On a racing quadcopter, a cross member under the nose ties the two front motors together and backs up two upright nose plates when the craft flies into a gate. Measured from the craft's centre with the nose toward −y, it lies flat under the motor arms and shares two M2 motor screws on each side, at (±46.05, −40.8) and (±57.95, −39.2) mm; the nose plates, 1.5 mm thick, stand at x ±10.75 and slide in from the front until they stop at y −54.5, where a crash pushes each rearward with about 25 N. Clubs fly outdoors and replace broken parts themselves, and 300 are needed a year.

The loads lie in the part's own plane, so I rout it from flat sheet: phenolic laminate, 2.5 mm thick.

The plan shape is a shallow arch with its crown forward. Its legs run nearly straight from the notches to the motor screws, so a nose strike mostly compresses them. Two 25 N pushes on legs at about 21 degrees give some 65 to 70 N of thrust across the middle. That strip is 4 mm wide and sits about 3 mm behind the line of thrust, so direct load and bending together come to about 40 MPa, against roughly 100 MPa of strength.

Each notch is 1.6 mm wide and ends in a 2.2 mm drilled hole. It has no flat end: the nose plate stops with its two rear corners on the hole's round wall, at y −54.5. Behind the hole, 4.9 mm of laminate remains. The four motor screws pass through 2.2 mm holes.

The model, in CadQuery:

```python
"""Front brace."""

from math import atan2, cos, degrees, radians, sin, tan
import cadquery as cq

BRACE_T = 2.5
CAGE_T = 1.5
M2_HOLE = 2.2
SLOT_W = 1.6
MOTOR_X, MOTOR_Y = 52, 40
ARM_ANGLE = degrees(atan2(MOTOR_Y, MOTOR_X))
MOTOR_PCD = 12
BRACE_EDGE = [(4.5, -53.3, 3), (7.6, -58.6, 0.8), (12.8, -58.6, 1), (44.5, -44.2, 6), (60.9, -42, 2.8), (60.2, -35.9, 2.8), (46, -37.7, 8), (13.5, -49.3, 8)]
BRACE_FEET = (135, 315)
BAY_W = 20  # takes a 20 wide camera
FIN_X = BAY_W / 2 + CAGE_T / 2
NOSE_LAP_Y = -54.5
KEYHOLE_IN = 0.8


def turned(u, v, angle):
    a = radians(angle)
    return u * cos(a) - v * sin(a), u * sin(a) + v * cos(a)


def rounded(corners):
    """A closed outline from its corners (x, y, radius)."""
    points, ends = [cq.Vector(x, y) for x, y, _ in corners], []
    for k, (_, _, radius) in enumerate(corners):
        here = points[k]
        back, on = (points[k - 1] - here).normalized(), (points[(k + 1) % len(points)] - here).normalized()
        half = back.getAngle(on) / 2
        reach = radius / tan(half)
        ends.append((here + back * reach, here + (back + on).normalized() * (radius / sin(half) - radius), here + on * reach))
    outline = cq.Workplane("XY").moveTo(ends[-1][2].x, ends[-1][2].y)
    for (start, middle, end), (_, _, radius) in zip(ends, corners):
        outline = outline.lineTo(start.x, start.y)
        if radius:
            outline = outline.threePointArc((middle.x, middle.y), (end.x, end.y))
    return outline.close()


def both_sides(half):
    return half + [(-x, y, r) for x, y, r in reversed(half)]


def lap_slot(mouth_y, root_y):
    """Corners of a slot for a fin, from its outer lip to its inner one."""
    outer, inner = FIN_X + SLOT_W / 2, FIN_X - SLOT_W / 2
    return [(outer, mouth_y, 0), (outer, root_y - 0.05, 0), (inner, root_y - 0.05, 0), (inner, mouth_y, 0)]


BRACE_KEYHOLES = [(i * FIN_X, NOSE_LAP_Y - KEYHOLE_IN) for i in (-1, 1)]
BRACE_HOLES = [(i * (MOTOR_X + x), -MOTOR_Y + y) for i in (-1, 1) for x, y in (turned(MOTOR_PCD / 2, 0, a - 90 - ARM_ANGLE) for a in BRACE_FEET)]


def brace_outline():
    return rounded(both_sides(BRACE_EDGE[:2] + lap_slot(BRACE_EDGE[1][1], NOSE_LAP_Y)[::-1] + BRACE_EDGE[2:]))


brace = (
    brace_outline()
    .extrude(BRACE_T)
    .faces(">Z")
    .workplane(origin=(0, 0, 0))
    .pushPoints(BRACE_HOLES + BRACE_KEYHOLES)
    .hole(M2_HOLE)
)

result = brace
```
